A powered rehabilitation glove needs a piece that lies on the back of a left hand and carries everything else. From the centre of a 36 by 22 mm air box at the wrist (x toward the little finger, y toward the fingertips, mm), the finger backs join along (-46, 61) to (-25, 63), (-25, 79) to (-7, 77) and (-6, 74) to (18, 70). The hand's back turns toward the palm by 24 degrees along x = 19, from y = 8 to 53, and by 44 degrees along a line from (-22, 4) to (-39, 43). The little finger's back joins along an edge about 15 mm long that runs outward from the far end of the first line, the thumb's along one of 25 mm from the far end of the second. A palm strap starts in the thumb's web, near (-60, 78). A wrap and a flap close round the wrist and the heel of the palm, and hold the piece on the hand. The wrap joins along an edge from the outer end of the thumb's to 12 mm outward of the turn at the second line's near end, the flap along one 15 to 16 mm outward of the turn at the first line. Each finger's actuator pushes back toward the wrist with up to 13 N. It is worn against the skin, with sweat; 20,000 a year.

Five pushes of 13 N have to spread over the hand without a hard edge, so I want one soft piece and no seams between the fingers' roots. Neoprene laminate, 2 mm thick, does that and can be sewn anywhere. It is cut flat on a steel-rule die.

The outline follows the seven joining edges. Two wings continue past the lines where the hand turns, and curl round it at an inside radius of 4 mm to carry the little finger and the thumb. Their outer edges are where the flap and the wrap are sewn on. A tab runs back to y = -12, so the box, which ends at y = -11, rests wholly on cloth. On the thumb's side a tongue reaches out to x = -67 and gives the strap something to be sewn to. The cloth needs no holes, because everything on it is stitched through.

The part in CadQuery (millimetres):

```python
"""Back panel, as it lies on the hand. Its lining is on z = 0, and z points toward the palm."""

import cadquery as cq

BACK_T = 2
FOLD_R = 4
# start, turn, angle, length
FOLDS = {"Little": ((19, 8), 0, -24, 44.8), "Thumb": ((-22, 4), 24, 44, 43)}  # the panel curls round both edges of the hand
PANEL_TAB = [(19, -12), (-21, -12)]  # carries the wrist box
PANEL_WEB = [(-50, 87), (-56, 90), (-67, 69), (-52, 61)]  # carries the strap
PANEL_WINGS = {"Little": [(16, 34), (15, 3)], "Thumb": [(-12, 0)]}
# girth, chain, root
FINGERS = {
    "Index": ((9.8, 8.5, 7.3, 6.2), ((-46, 152), -7.5), (-11.5, 9)),
    "Middle": ((10.3, 9, 7.3, 6.2), ((-4, 168), 7), (-10.5, 8)),
    "Ring": ((9.8, 8.7, 7.3, 6.2), ((14.5, 162), 8.5), (-7, 17)),
    "Little": ((8, 7.3, 6.3, 5.3), ((14, 135), 3), (-11, 6)),
    "Thumb": ((10, 8, 6.6), ((-35, 98), -17), (-9, 16)),
}
BELLOWS_FOLDS = 10
FOLD_PITCH = 1.4
BELLOWS_L = BELLOWS_FOLDS * FOLD_PITCH  # at rest, and on a straight finger
SEAT_L = 15
TIP_SEAT_L = 11


def point(place, x=0, y=0, z=0):
    return (place * cq.Location(cq.Vector(x, y, z))).toTuple()[0]


def fold_line(name):
    start, turn, _, _ = FOLDS[name]
    return cq.Location(cq.Vector(*start), cq.Vector(0, 0, 1), turn)


def wing(name):
    """The plane of the cloth behind a finger, from the middle of the back panel."""
    _, _, angle, _ = FOLDS[name]
    curl = cq.Location(cq.Vector(0, 0, FOLD_R), cq.Vector(0, 1, 0), angle)
    return fold_line(name) * curl * cq.Location(cq.Vector(0, 0, -FOLD_R))


def chain_line(name):
    """A finger's actuator is a row of bellows held in seats on the cloth. Its line starts at the rear face of the first seat."""
    girth, (front, heading), _ = FINGERS[name]
    length = (len(girth) - 1) * (SEAT_L + BELLOWS_L) + TIP_SEAT_L
    return cq.Location(cq.Vector(*front), cq.Vector(0, 0, 1), -heading) * cq.Location(cq.Vector(0, -length, 0))


def strip_root(name):
    _, _, root = FINGERS[name]
    return [point(chain_line(name), x, SEAT_L / 2) for x in root]


def panel_patterns():
    """The middle of the back panel, and its two wings, each in its own plane."""
    ends = {name: [point(fold_line(name), 0, y) for y in (0, length)] for name, (_, _, _, length) in FOLDS.items()}
    front = [p for name in ("Ring", "Middle", "Index") for p in strip_root(name)[::-1]]
    middle = [*PANEL_TAB[::-1], *ends["Little"], *front, *PANEL_WEB, *ends["Thumb"][::-1]]
    roots = {"Little": strip_root("Little")[1:], "Thumb": strip_root("Thumb")[::-1]}
    return middle, {name: [(0, 0), (0, length), *roots[name], *PANEL_WINGS[name]] for name, (_, _, _, length) in FOLDS.items()}


middle, wings = panel_patterns()
panel = cq.Workplane("XY").polyline(middle).close().extrude(-BACK_T)
for name, (_, _, angle, length) in FOLDS.items():
    bend = (
        cq.Workplane("YZ")
        .polyline([(0, 0), (length, 0), (length, -BACK_T), (0, -BACK_T)])
        .close()
        .revolve(abs(angle), (0, FOLD_R), (angle, FOLD_R))
    )
    panel = panel.union(cq.Workplane(obj=bend.val().moved(fold_line(name))))
    panel = panel.union(cq.Workplane(cq.Plane(wing(name))).polyline(wings[name]).close().extrude(-BACK_T))

result = panel
```
